- Carries a tilting camera ball on the shaft of a roll motor. Datum: the ball's centre, x along the roll axis, y along the tilt axis.
- Ball: radius 60, with flats at y = ±55.
- Roll motor: front face at x = 70; its hollow shaft's 27 mm flange ends at x = 65, four M2 threads on a 22 mm circle.
- Roll stop: a 2 mm pin stands 2.8 mm out of the motor's face at y = 0, z = -16.5. The yoke's edges must meet it a little beyond 40° of roll either way.
- Tilt shaft, +y side: 27 mm flange with its face at y = 56, same threads, reached from outside; a 14 mm plug centres it.
- Far side: a 14 mm axle goes in from outside once the ball is in place. A 2 mm stop pin is needed there at x = 15, z = -7.
- Covers outside both ends are screwed on.
- Four leads, up to 1.9 mm thick, pass from roll shaft to tilt shaft. A strip 1 mm thick and 16 mm wide, glued to the yoke's curved inner face, keeps them off the ball.
- The ball weighs 0.66 kg, 18 N at full climb. 60 a year.

The yoke has to surround the ball closely and keep two bores in line. It is a U milled from 6061, with both tilt bores made in one jig. The inside clears the ball by 2 mm at the back and by 1 mm at the flats.

The arms are 6 mm thick and 22 mm wide. Half of 18 N at about 60 mm bends each by 0.5 N m, around 1 MPa. With the yoke rolled, one arm may take the load sideways across its thin section; even all 18 N there gives only about 11 MPa.

At the back a 27 mm recess, 4.2 mm deep, centres the roll flange and leaves 0.8 mm to the motor's face. The 22 mm width also sets the roll stop: the yoke's edges meet the motor's pin at 43°. The roll flange's screws are countersunk from inside, as the ball turns right there. Both tilt bores are 14 mm. The motor's side has clearance holes, since long screws reach the flange through the cover; the far side is tapped for its own cover, with a reamed hole for the stop pin.

A groove 8 mm wide and 2.5 mm deep follows the inner face and takes the four leads side by side. The strip glued over it still clears the ball by 1 mm.

CAD program (CadQuery, mm):

```python
"""Yoke. A U about the ball: x along the roll axis, y along the tilt axis."""

import math
import cadquery as cq

CLEAR = {2: 2.2, 3: 3.4, 4: 4.5}  # clearance holes by thread
SUNK_D = 4.6  # countersink for M2
PIN_HOLE = 1.98  # reamed for a dowel 2 m6
FLANGE_D = 27
FLANGE_L = 5
FLANGE_PCD = 22
TILT_BORE = 14
ROLL_FACE = 70
TILT_FACE = 51
JOINT_GAP = 0.8
YOKE_R, YOKE_Y, YOKE_T, YOKE_W, YOKE_TIP, YOKE_BORE = 62, TILT_FACE + FLANGE_L, 6, 22, 11, 10
YOKE_GROOVE, YOKE_GROOVE_R = (8, 2.5), 8  # width and depth of the cable groove; radius of its run-outs
TILT_PIN = (15, -7)


def polar(r, angle, t=0):
    """The point r along a ray at this angle and t to its left."""
    c, s = math.cos(math.radians(angle)), math.sin(math.radians(angle))
    return (r * c - t * s, r * s + t * c)


def ring_of(r, count=4, start=45):
    return [polar(r, start + 360 * k / count) for k in range(count)]


FLANGE_HOLES = ring_of(FLANGE_PCD / 2)
YOKE_BACK = ROLL_FACE - JOINT_GAP


def yoke_side(r, y, back, tip, corner):
    """A disc trimmed to the tip, the back and both sides, with rounded corners."""
    trim = cq.Workplane().box(tip + back, 2 * y, YOKE_W, centered=(False, True, True)).translate((-tip, 0, 0))
    return (
        cq.Workplane()
        .circle(r)
        .extrude(YOKE_W / 2, both=True)
        .intersect(trim)
        .edges("|Z")
        .filter(lambda e: e.Center().x > 1 and abs(e.Center().y) > 1)
        .fillet(corner)
    )


def yoke_groove():
    """Cable groove from the roll axis to the tip beyond the tilt axis."""
    r, y = YOKE_R + YOKE_GROOVE[1], YOKE_Y + YOKE_GROOVE[1]
    inset = YOKE_GROOVE_R
    knee = math.degrees(math.asin((y - inset) / (r - inset)))
    return (
        cq.Workplane()
        .moveTo(-YOKE_TIP, -inset)
        .lineTo(r - inset, -inset)
        .tangentArcPoint((r, 0), relative=False)
        .tangentArcPoint(polar(r, knee), relative=False)
        .tangentArcPoint((polar(r - inset, knee)[0], y), relative=False)
        .lineTo(-YOKE_TIP, y)
        .close()
        .extrude(YOKE_GROOVE[0] / 2, both=True)
    )


outer = yoke_side(YOKE_R + 10, YOKE_Y + YOKE_T, YOKE_BACK, YOKE_TIP, 16)
inner = yoke_side(YOKE_R, YOKE_Y, YOKE_R + 1, YOKE_TIP + 1, 10)

# flat seat for the heads of the flange's screws
seat = cq.Workplane().box(YOKE_R, FLANGE_D + 10, YOKE_W, centered=(False, True, True)).edges("|Z").fillet(6)

# cable groove on the side that faces the ball
yoke = outer.cut(inner).cut(seat).cut(yoke_groove())

# roll flange: recess, bore and countersunk screw holes
back = cq.Workplane("YZ", origin=(YOKE_BACK, 0, 0))
yoke = yoke.cut(back.circle(FLANGE_D / 2).extrude(-(FLANGE_L - JOINT_GAP)))
yoke = yoke.cut(back.circle(YOKE_BORE / 2).extrude(-10))
seat_plane = cq.Workplane(cq.Plane(origin=(YOKE_R, 0, 0), xDir=(0, 1, 0), normal=(-1, 0, 0)))
yoke = yoke.copyWorkplane(seat_plane).pushPoints(FLANGE_HOLES).cskHole(CLEAR[2], SUNK_D, 90, depth=6)

# tilt axis: bores, screw holes and the dowel's hole
left = cq.Workplane("XZ", origin=(0, YOKE_Y, 0))
right = cq.Workplane("XZ", origin=(0, -YOKE_Y, 0))
yoke = (
    yoke.cut(cq.Workplane("XZ").circle(TILT_BORE / 2).extrude(YOKE_Y + YOKE_T, both=True))
    .cut(left.pushPoints(FLANGE_HOLES).circle(CLEAR[2] / 2).extrude(-YOKE_T))
    .cut(right.pushPoints(FLANGE_HOLES).circle(2 / 2).extrude(YOKE_T))
    .cut(right.pushPoints([TILT_PIN]).circle(PIN_HOLE / 2).extrude(YOKE_T))
)

result = yoke
```
